Your part carries the cargo box of a delivery robot between two side plates, 398 mm apart. Datum: its top face, midway; x right, y rear, z up, mm.

The plates end at y 171 and have 5.5 holes at y −145, −70, 45, 108, z −10. The right one also passes two M5 hinge screws at y 134 and 154, z −11. The box, 27 kg laden, slides 40 rearward into place; its two headed studs, 10 thick, end at (±70, 142). A cleat needs M5 threads at x ±60, z −11, on a front face at y −165.

The door's lower pin stands at (190, 189), with an M5 screw from below, through a bar that the hinge screws hold under the sill. A door link's 8 mm pin runs along y 189 from x −130 and must stop at 47.5, with 510 N. Drivers must reach screws below at (±150, 80) and (±150, 152). Nothing under z −20: a lidar looks out there.

Sills double the load. 1,000 yearly.

An upside-down tray gives stiffness in 20 mm of height: 2.5 mm S235, laser-cut, with 19 mm flanges at both sides, the front and the rear sill. It is powder-coated, as it can be seen.

It is 396 mm wide between the plates, so it goes in freely when coated. The sill is 400 mm wide and stays behind them, so the deck goes in from the rear. The right flange lies against its plate; the left one leaves 2 mm for a shim.

A window in the middle ends in two slots 10.8 mm wide. The studs drop into the window and slide home in the slots. It also saves weight. Separate openings let a driver reach the four screws below.

The sill reaches under the door. Its slot, 8.6 mm wide, guides the link's pin, and its right end is the door's stop: 510 N on 8 x 2.5 mm is 26 MPa. The flanges have holes for clinched M5 nuts at the side plates and the cleat, because the sheet is too thin for threads.

The part in CadQuery (millimetres):

```python
"""Cargo deck. A tray, upside down, between the side plates. Here z counts from the floor: the datum, its top face, is at 296."""

import math
import cadquery as cq

SHEET = 2.5  # bent steel; its threads are self-clinching nuts
M5_CLEAR = 5.5
NUT_HOLE = 6.4
CABLE_HOLE = 16
REAR_POST = (150, 152)
POSTS = [(s * x, y) for x, y in ((80, -184), (150, 80), REAR_POST) for s in (-1, 1)]  # of the screws below; the first two lie ahead of the deck
INNER_X = 199
OUTER_X = 229
REAR_Y = 171
CRADLE_Z = 276
CHEEK_Y = -168
MAST_Y = 144
CARGO_Z = 296  # the box's underside
CARGO_SCREWS = [(y, CARGO_Z - 10) for y in (-145, -70, 45, 108)]
CARGO_FRONT = CHEEK_Y + 4 - SHEET / 2
SHIM = 2
BOX_FRONT = -226
BOX_STUDS = [(-70, 142), (70, 142)]
STUD_SHOULDER = (10, 2)
CLEAT_SCREWS = [(x, CARGO_Z - 11) for x in (-60, 60)]
DOOR_Y = 176
DOOR_T = 29
DOOR_OPEN = 105
HINGE = (190, 189)
HINGE_SCREWS = [(y, CARGO_Z - 11) for y in (-10, 10)]
STAY_ARM = 115
STAY_L = 205
STAY_PIN = 8
BAR_SCREWS = [(MAST_Y + y, z) for y, z in HINGE_SCREWS]


def slider_x(angle):
    """Where the stay's far end stands at an angle of the door."""
    turn = math.radians(angle)
    return round(HINGE[0] - STAY_ARM * math.cos(turn) - math.sqrt(STAY_L ** 2 - (STAY_ARM * math.sin(turn)) ** 2), 2)


low, under, rear, sill = CRADLE_Z + 1, CARGO_Z - SHEET, DOOR_Y + DOOR_T + SHEET, HINGE[0] + 10
bend = 2 * SHEET  # outside radius; the inside radius is one thickness

# the top with its two side flanges
left, right = SHIM - INNER_X, INNER_X
sides = (
    cq.Workplane("XZ", origin=(0, REAR_Y - 4, 0))
    .moveTo(left, low)
    .hLineTo(left + SHEET)
    .vLineTo(under - SHEET)
    .tangentArcPoint((SHEET, SHEET))
    .hLineTo(right - 2 * SHEET)
    .tangentArcPoint((SHEET, -SHEET))
    .vLineTo(low)
    .hLineTo(right)
    .vLineTo(CARGO_Z - bend)
    .tangentArcPoint((-bend, bend))
    .hLineTo(left + bend)
    .tangentArcPoint((-bend, -bend))
    .close()
    .extrude(REAR_Y - 4 - (CHEEK_Y + 12))
)

# the front flange
front = (
    cq.Workplane("YZ", origin=(9 - INNER_X, 0, 0))
    .moveTo(CARGO_FRONT, low)
    .hLineTo(CARGO_FRONT + SHEET)
    .vLineTo(under - SHEET)
    .tangentArcPoint((SHEET, SHEET))
    .hLineTo(DOOR_Y)
    .vLineTo(CARGO_Z)
    .hLineTo(CARGO_FRONT + bend)
    .tangentArcPoint((-bend, -bend))
    .close()
    .extrude(2 * (INNER_X - 9))
)

# the rear flange, with round lower corners
back = (
    cq.Workplane("YZ", origin=(-sill, 0, 0))
    .moveTo(REAR_Y + 3, under)
    .hLineTo(rear - 2 * SHEET)
    .tangentArcPoint((SHEET, -SHEET))
    .vLineTo(low)
    .hLineTo(rear)
    .vLineTo(CARGO_Z - bend)
    .tangentArcPoint((-bend, bend))
    .hLineTo(REAR_Y + 3)
    .close()
    .extrude(2 * sill)
    .faces("<Z").edges("|Y").fillet(6)
)

top = cq.Workplane("XY", origin=(0, 0, CARGO_Z))

(x, y), slot = BOX_STUDS[1], STUD_SHOULDER[0] / 2 + 0.4
window = (  # the box's studs slide into its two slots
    top.moveTo(0, -122)
    .hLineTo(105 - 20)
    .tangentArcPoint((20, 20))
    .vLineTo(122 - 15)
    .tangentArcPoint((-15, 15))
    .hLineTo(x + slot + 5)
    .tangentArcPoint((-5, 5))
    .vLineTo(y + 8 - 5)
    .tangentArcPoint((-5, 5))
    .hLineTo(x - slot + 5)
    .tangentArcPoint((-5, -5))
    .vLineTo(122 + 5)
    .tangentArcPoint((-5, -5))
    .hLineTo(0)
    .close()
    .extrude(-SHEET)
    .mirror("YZ", union=True)
)

# a driver's way to the screws at y 80
driver_ways = top.pushPoints(POSTS[2:4]).rect(28, 40).extrude(-SHEET).edges("|Z").fillet(10)

stay_start, stay_end = slider_x(0) - STAY_PIN, slider_x(DOOR_OPEN) + STAY_PIN / 2
stay_slot = (  # its end stops the door
    top.center((stay_start + stay_end) / 2, HINGE[1])
    .rect(stay_end - stay_start, STAY_PIN + 0.6)
    .extrude(-SHEET)
    .edges("|Z").fillet(STAY_PIN / 2)
)

deck = (
    sides.union(front)
    .union(back)
    .cut(window)
    .cut(driver_ways)
    .cut(stay_slot)
    .cut(top.pushPoints(POSTS[-2:]).circle(CABLE_HOLE / 2).extrude(-20))  # a driver reaches the screws at y 152
    .cut(cq.Workplane("YZ").pushPoints(CARGO_SCREWS).circle(NUT_HOLE / 2).extrude(OUTER_X, both=True))
    .cut(cq.Workplane("XZ").pushPoints(CLEAT_SCREWS).circle(NUT_HOLE / 2).extrude(-BOX_FRONT))
    .cut(cq.Workplane("YZ").pushPoints(BAR_SCREWS).circle(M5_CLEAR / 2).extrude(OUTER_X))
    .cut(top.pushPoints([HINGE]).circle(M5_CLEAR / 2).extrude(-20))
)

result = deck
```
